Each of the four legs of a steel welding table needs a mount inside the table's lower corner, which makes 400 a year. The leg's axis lies 80 mm in from both outer faces of the 25 mm thick side walls, its flat top, 76 mm across, meets the mount level with the walls' lower edge, and an M20 stud 40 mm long joins the two, with 21 mm of it in the leg. Fixture nuts 42 mm across sit on the walls' inner faces with their centres 50 mm above the lower edge, and in the worst case one leg takes its quarter of the 460 kg table and the whole 300 kg load, about 4.1 kN.

A flat plate, 120 mm square, fits into the corner and is welded to both walls. The leg's axis is 55 mm from each wall's inner face, and the plate goes 65 mm past it the other way, so the 76 mm leg top is backed all round.

The thickness of 19.05 mm gives the M20 thread nearly one diameter of grip. It also keeps the plate 10 mm below the fixture nuts, which start 29 mm up.

If one weld alone carried the leg, the bending would be 4,100 x 55 = 225,500 N mm. Over 120 x 19.05² / 6 mm³ that is 31 MPa, low for S355. A gusseted thinner plate would save little weight and add welds.

The pad is plasma cut, then drilled and tapped. It uses the same steel as the walls, so the corner welds as one.

The model, in CadQuery:

```python
"""Leg pad."""

import cadquery as cq

SKIRT_T = 25
PAD_T = 19.05
LEG_INSET = 80
LEG_PAD = 130
LEG_THREAD = 20

low, high = SKIRT_T - LEG_INSET, LEG_PAD / 2
side, middle = high - low, (low + high) / 2

result = (
    cq.Workplane("XY")
    .center(middle, middle)
    .rect(side, side)
    .extrude(PAD_T)
    # leg stud
    .faces(">Z")
    .workplane(origin=(0, 0, PAD_T))
    .hole(LEG_THREAD)
)
```
